The tilting head of a water cannon turns on a pipe spindle. This ring closes the joint's dry end and holds one of its two bearings.

Heights run inward from the ring's outer face:
- The housing's end face is at 7 mm, 134 mm outside, with a 110 mm bore. A 0.5 mm adjusting shim lies on it.
- The bearing is 80 × 100 × 10, and its outer face is at 8 mm. It must push in by hand, so that the shim can set it. Its inner ring is 93.6 mm outside and turns relative to this part.
- The spindle's collar is 86.6 mm, with a 2 mm O-ring at 4.3 mm that stands 0.5 mm proud of it in radius and should wipe spray off.
- Four M6 studs on a 61 mm radius, at 30, 150, 210 and 330 degrees.
- The worm that tilts the head is 28 mm across. It crosses at 270 degrees, its centre line 64.2 mm from the ring's axis and at 27 mm. The rim of its wheel, 109 mm across, starts at 20 mm.
- Load: 4.1 kN outward through the bearing, with 120 N m of tipping.
- 60 a year, outdoors and wet.

Everything that must run true here is round and shares one axis, so the part is turned from 6061-T6, drilled, and anodised against the wet.

The flange is 134 mm across and 6.5 mm thick, which leaves 0.5 mm for the shim. A 109.9 mm spigot centres it in the housing. From 11 mm in it narrows to 106 mm, because at full width its end would run into the worm; as drawn it clears the worm by about 0.7 mm with the full shim. Inside is the bearing's seat, 100 mm across and 10 mm deep. It is bored to H7, and must measure 100.000 to 100.035 mm after anodising, which closes it a little; otherwise the bearing may not push in by hand. Its shoulder has a 95 mm bore, so it presses on the outer ring only and clears the inner one.

The thrust acts about 12 mm inside the stud circle. Spread evenly, 4,100 × 12 over a ring 345 mm round gives some 20 MPa in the flange, and the tipping moment slightly more than doubles that on one side. The worst stud carries at most about 2.2 kN, whichever way the tipping points, which is easy for M6.

The 87 mm bore clears the collar by 0.2 mm all round and squeezes the O-ring by 0.3 mm, enough to wipe with little drag.

The model, in build123d:

```python
"""Tilt cover. z runs inward and the outer face lies at z = 6, so a height from that face is z - 6."""

import math
from build123d import *

SWIVEL_R, BOLT_R, BOLT_ANGLES = 67, 61, (30, 150, 210, 330)
HOUSING_Z = (13, 58)
BEARING_Z = (14, 42)
COVER_BORE = 87
SHIM_T = 0.5
CLEAR = {3: 3.4, 4: 4.5, 5: 5.5, 6: 6.6, 8: 9, 10: 11, 12: 13}
SWIVEL_SEAT = 100


def polar(radius, angle, centre=(0, 0)):
    return centre[0] + radius * math.cos(math.radians(angle)), centre[1] + radius * math.sin(math.radians(angle))


def outline(*corners):
    """A face through corners (x, y) or (x, y, size): a positive size rounds the corner, a negative one chamfers it."""
    spots, ends = [Vector(*c[:2]) for c in corners], []
    for k, corner in enumerate(corners):
        here, size = spots[k], corner[2] if len(corner) > 2 else 0
        back, on = (spots[k - 1] - here).normalized(), (spots[(k + 1) % len(spots)] - here).normalized()
        half = math.radians(back.get_angle(on)) / 2
        reach = size / math.tan(half) if size > 0 else -size
        crown = here + (back + on).normalized() * (size / math.sin(half) - size) if size > 0 else None
        ends.append((here + back * reach, crown, here + on * reach))
    edges = []
    for (start, crown, end), following in zip(ends, ends[1:] + ends[:1]):
        if (end - start).length > 1e-6:
            edges.append(Edge.make_three_point_arc(start, crown, end) if crown is not None else Edge.make_line(start, end))
        if (following[0] - end).length > 1e-6:
            edges.append(Edge.make_line(end, following[0]))
    face = Face(Wire(edges))
    return face if face.normal_at().Z > 0 else -face


def half_section(*corners):
    """The half section of a turned piece, through corners (diameter, z) or (diameter, z, size)."""
    return Plane.XZ * outline(*[(c[0] / 2, *c[1:]) for c in corners])


SWIVEL_BOLTS = [polar(BOLT_R, a) for a in BOLT_ANGLES]
COVER_FACE = HOUSING_Z[0] - SHIM_T


def cover_spigot():
    """The inner side of a swivel cover: the face for its shim, its spigot and its bearing seat."""
    low, seat = HOUSING_Z[0], BEARING_Z[0]
    return [(2 * SWIVEL_R, COVER_FACE), (109.9, COVER_FACE), (109.9, low + 4), (106, low + 6), (106, seat + 10, -0.5), (SWIVEL_SEAT, seat + 10, -0.5), (SWIVEL_SEAT, seat), (95, seat), (95, low), (COVER_BORE, low, -0.5)]


with BuildPart() as cover:
    revolve(half_section((COVER_BORE, 6, -1), (2 * SWIVEL_R, 6, -1.5), *cover_spigot()), Axis.Z)
    with Locations(*SWIVEL_BOLTS):
        Hole(CLEAR[6] / 2)

result = cover.part
```
